- Insulates a motor's mounting flange from a gear unit that may carry up to 100 V of stray welding voltage. Supplied loose, fitted by hand.
- Flange: 113 mm square, corners turned to 135 mm, with a pilot 94.98 mm across in the middle. The pilot is bare metal: a lining in the gear unit's bore must insulate it, which this gasket can't do.
- Bolts: four M6 on a 120 mm circle, on the diagonals, 5 kN each. They run in insulating sleeves 7.2 mm across that end at the flange's face, and insulating washers keep their heads off its back.
- An O-ring in the flange, between 102 and 107.5 mm across, must seal on the gasket's face.
- The motor's pinion meshes behind this joint, so the gasket must hardly shift or tilt it.
- Space around the flange: 130 mm square. Oil may wet the inner edge.
- Two go with each motor: 6,000 a year.

A thin, hard film does this better than a soft gasket, because the joint must stay square to the shaft. PET film 0.25 mm thick insulates well beyond 100 V and moves the pinion by only its own thickness. The bolts' 20 kN spreads over roughly 3,800 mm² of flange, about 5 MPa, which the film bears without creeping out.

A flat outline in film is cut in one stroke on a steel-rule die.

The weak place of thin insulation is its edge, where dirt can bridge it. So the gasket is 118 mm across and stands 2.5 mm out beyond the flange's sides and 2 mm at its corners.

The 95.5 mm bore slips over the pilot with about 0.26 mm a side and keeps the film centred. The bolt holes are 6.6 mm. They pass an M6 bolt but lap the ends of the sleeves, so no bare gap opens between sleeve and film. The area over the O-ring is left whole and smooth.

The part in CadQuery (millimetres):

```python
"""Flange gasket."""

import cadquery as cq

FLANGE_EDGE_R = 2
BOLT_CIRCLE = 120
GASKET_W, GASKET_CORNER_D, GASKET_BORE, GASKET_HOLE, GASKET_T = 118, 139, 95.5, 6.6, 0.25


gasket = (
    cq.Workplane("XY")
    .rect(GASKET_W, GASKET_W)
    .extrude(GASKET_T)
    .intersect(cq.Workplane("XY").circle(GASKET_CORNER_D / 2).extrude(GASKET_T))
    .edges("|Z")
    .fillet(2 * FLANGE_EDGE_R)
    .faces(">Z")
    .workplane(origin=(0, 0, 0))
    .hole(GASKET_BORE)
    .polarArray(BOLT_CIRCLE / 2, 45, 360, 4)
    .hole(GASKET_HOLE)
)

result = gasket
```
